A sealed steel connector box is built against the round drum of a robot's base, and this part closes it from below. Measured from the drum's axis, the drum's outside is at 280 mm, the box's back at 378 mm, and its sides at 180 mm to one hand and 95 mm to the other. The walls are 5 mm steel with outer corners of 10 mm radius. A cast foot lies 7 mm below their lower edge and reaches some 255 to 285 mm back from the axis. Condensation must leave through a bought breather and drain with an M12x1.5 thread 8 mm long, which hangs 12 mm below the part. The joint has to keep out dust and splashed coolant. The part carries only kicks and jolts. Yearly need: 1,500.

There are 7 mm between walls and foot. A 5 mm plate leaves 2 mm of air and still gives the drain's M12x1.5 thread a little over three turns, so no boss has to be welded on.

The plate runs under the walls and ends flush with their outer faces, corners included. The seam then lies on the outside, where a torch reaches it all the way round. Towards the drum the edge follows its curve at 0.05 mm, close enough for a tight weld. That seam is laid from above, before the box gets its top: the foot reaches under it, and a bead below the plate would have only the 2 mm of air. Mild steel S235 welds to drum and walls without special care, and the laser cuts the curve at no extra cost.

The drain sits 335 mm behind the axis and 125 mm to the wide side. There it hangs clear of the foot. But its 8 mm thread would stand 3 mm above the plate inside the box, and hold back water to that depth. So a sealing washer 3 mm thick goes under its head, and the thread ends level with the plate. The washer is of nylon, since soft rubber would yield and let the thread rise again. The drain then hangs 15 mm down, still clear of the foot.

The part in CadQuery (millimetres):

```python
"""Box floor."""

import math
import cadquery as cq

DRUM_R = 280
BOX_BACK = -378
BOX_NEAR = -180
BOX_FAR = 95
BOX_T = 5
BREATHER = (-335, -125, 0)
BREATHER_D = 12  # a 3 mm washer under the drain's head keeps its 8 mm thread level with the plate
FLOOR_R = DRUM_R + 0.05


def on_drum(y):
    return -math.sqrt(FLOOR_R ** 2 - y ** 2)


result = (
    cq.Workplane("XY")
    .moveTo(on_drum(BOX_NEAR), BOX_NEAR)
    .threePointArc((-FLOOR_R, 0), (on_drum(BOX_FAR), BOX_FAR))
    .lineTo(BOX_BACK, BOX_FAR)
    .lineTo(BOX_BACK, BOX_NEAR)
    .close()
    .extrude(BOX_T)
    .edges("|Z and <X")
    .fillet(2 * BOX_T)
    .faces("<Z")
    .workplane(origin=BREATHER)
    .hole(BREATHER_D)
)
```
